At the floor of a syrup pump's chamber, an 8 mm glass ball is the inlet valve; this part limits its lift to between 2 and 3 mm and lets 8 ml/s pass. Heights are from that floor. The seated ball's centre is at 0.74 mm, and the chamber's wall offers a seat 16.7 to 16.8 mm across and 4 mm high. The return spring, 15 mm outside and 12.6 mm inside, stands on the part with up to 34 N. In the shipping position the spring's upper end is at 24.8 mm, and its solid length is 16.8 mm, of which 1 mm must stay spare. The piston's central sleeve, 6.2 mm bore and 8.5 mm outside, then ends at 19.8 mm and must be shut there, with about 0.8 mm allowed for scatter and creep. In use it stays at least 3.5 mm higher and must be open. Make 1,000,000 a year, food grade.

Three jobs share one axis: stopping the ball, carrying the spring and plugging the sleeve. One PP moulding does them all, made in two halves that shut on each other through the ports.

The drum is 17 mm across, about 0.2 mm tight in its seat. Its top is at 7.0 mm, which gives the ball 2.5 mm of lift and leaves the spring 17.8 mm, 1 mm off solid. Four bars stop the ball. The ports between them run in under the post, so the ball can't seal the post's hollow.

The post ends in a 6.5 mm land, 0.3 mm tight in the sleeve, which slides 1 mm onto it past a 45° tip. At the end of a working stroke the sleeve is 1.9 mm clear. A shoulder 0.5 mm below the sleeve's shipping position stops the piston before the spring goes solid. Four fins, 12.2 mm across, centre the coils.

The model, in CadQuery:

```python
"""Cage. A drum over the inlet ball, pressed into the barrel's floor. The spring stands on it, round the finned post,
whose shoulder is the plunger's bottom stop.
The origin is on the chamber's floor; INLET_Z and LIP_Z count from the barrel's underside, 1.2 mm lower."""

from math import radians, sin, sqrt, tan
import cadquery as cq

LONG_DRAFT = 0.6
WALL = 1.2
PLAY = 0.2  # a side, where pieces run in each other or must click home
SOFT_GRIP = 0.3  # interference on the diameter, where the post seals in the piston's sleeve of soft LDPE
SEAT_ANGLE, LIFT = 40, 2.5  # half the cone's angle
INLET_BALL = 8
INLET_MOUTH = 9.2
CAGE_D = 17
FINS = 4
FIN_H = 11
POST_D, POST_BORE, POST_TIP, OVERTRAVEL = 8.6, 6.2, 0.8, 0.5
POST_SHUT = 1  # the piston's sleeve slides so far onto the post, and stays on it as barrel and stem creep
SPRING_D, WIRE, LIP_Z = 15, 1.2, 21


def ball_over(mouth, ball):
    """Height of a seated ball's centre over the mouth of its cone."""
    return ball / 2 / sin(radians(SEAT_ANGLE)) - mouth / 2 / tan(radians(SEAT_ANGLE))


INLET_Z = WALL + ball_over(INLET_MOUTH, INLET_BALL)
CAGE_H = INLET_Z + LIFT + sqrt(INLET_BALL**2 - POST_BORE**2) / 2


def profile(*points):
    """Half a section of a round piece, through corners (diameter, height) or (diameter, height, radius)."""
    corners = [(d / 2, z) for d, z, *_ in points]
    section = cq.Sketch().polygon(corners + corners[:1])
    for d, z, radius in (point for point in points if len(point) == 3):
        section = section.vertices(cq.selectors.NearestToPointSelector((d / 2, z, 0))).fillet(radius).reset()
    return section


def taper(length, angle=LONG_DRAFT):
    """What a draft adds to a diameter over that length."""
    return 2 * length * tan(radians(angle))


ceiling, shoulder, land = CAGE_H - WALL, LIP_Z - OVERTRAVEL - WALL, LIP_Z + POST_SHUT - SOFT_GRIP / 2 - WALL
inside, foot, plug = CAGE_D - 2 * WALL, POST_D + taper(shoulder - CAGE_H), POST_BORE + SOFT_GRIP
coil = SPRING_D - 2 * WIRE
cage = cq.Workplane("XZ").placeSketch(profile(
    (inside, 0), (CAGE_D - 0.8, 0), (CAGE_D, 1.5), (CAGE_D - taper(CAGE_H - 1.5), CAGE_H, 0.3), (foot, CAGE_H),
    (POST_D, shoulder), (plug, shoulder), (plug, land), (plug - 2 * POST_TIP, land + POST_TIP), (0, land + POST_TIP),
    (0, land - 0.4), (plug - 2 * WALL - 0.1, land - 0.4, 0.5), (plug - 2 * WALL, shoulder),
    (POST_BORE - taper(shoulder - CAGE_H), shoulder - 1.6), (POST_BORE, ceiling), (inside - taper(ceiling), ceiling, 0.3),
)).revolve(360, (0, 0, 0), (0, 1, 0))

# The ports run in under the post: the ball stops on the four bars between them, and can't seal the post's bore
ports = (
    cq.Sketch()
    .circle(coil / 2)
    .rect(2 * foot, WALL + 0.2, mode="s")
    .rect(WALL + 0.2, 2 * foot, mode="s")
)
cage = cage.cut(cq.Workplane("XY").workplane(offset=ceiling).placeSketch(ports).extrude(WALL))

# fins that centre the spring
fin = (coil - POST_D) / 2 + PLAY
cage = cage.union(
    cq.Workplane("XY").workplane(offset=CAGE_H)
    .polarArray(coil / 2 - PLAY - fin / 2, 0, 360, FINS)
    .rect(fin, WALL)
    .extrude(FIN_H, taper=LONG_DRAFT)
)

# ribs that guide the ball
rib = (inside - INLET_BALL) / 2
cage = cage.union(
    cq.Workplane("XY").workplane(offset=ceiling)
    .polarArray(INLET_BALL / 2 + 2 * PLAY + rib / 2, 0, 360, FINS)
    .rect(rib, WALL)
    .extrude(-ceiling, taper=LONG_DRAFT)
)

result = cage
```
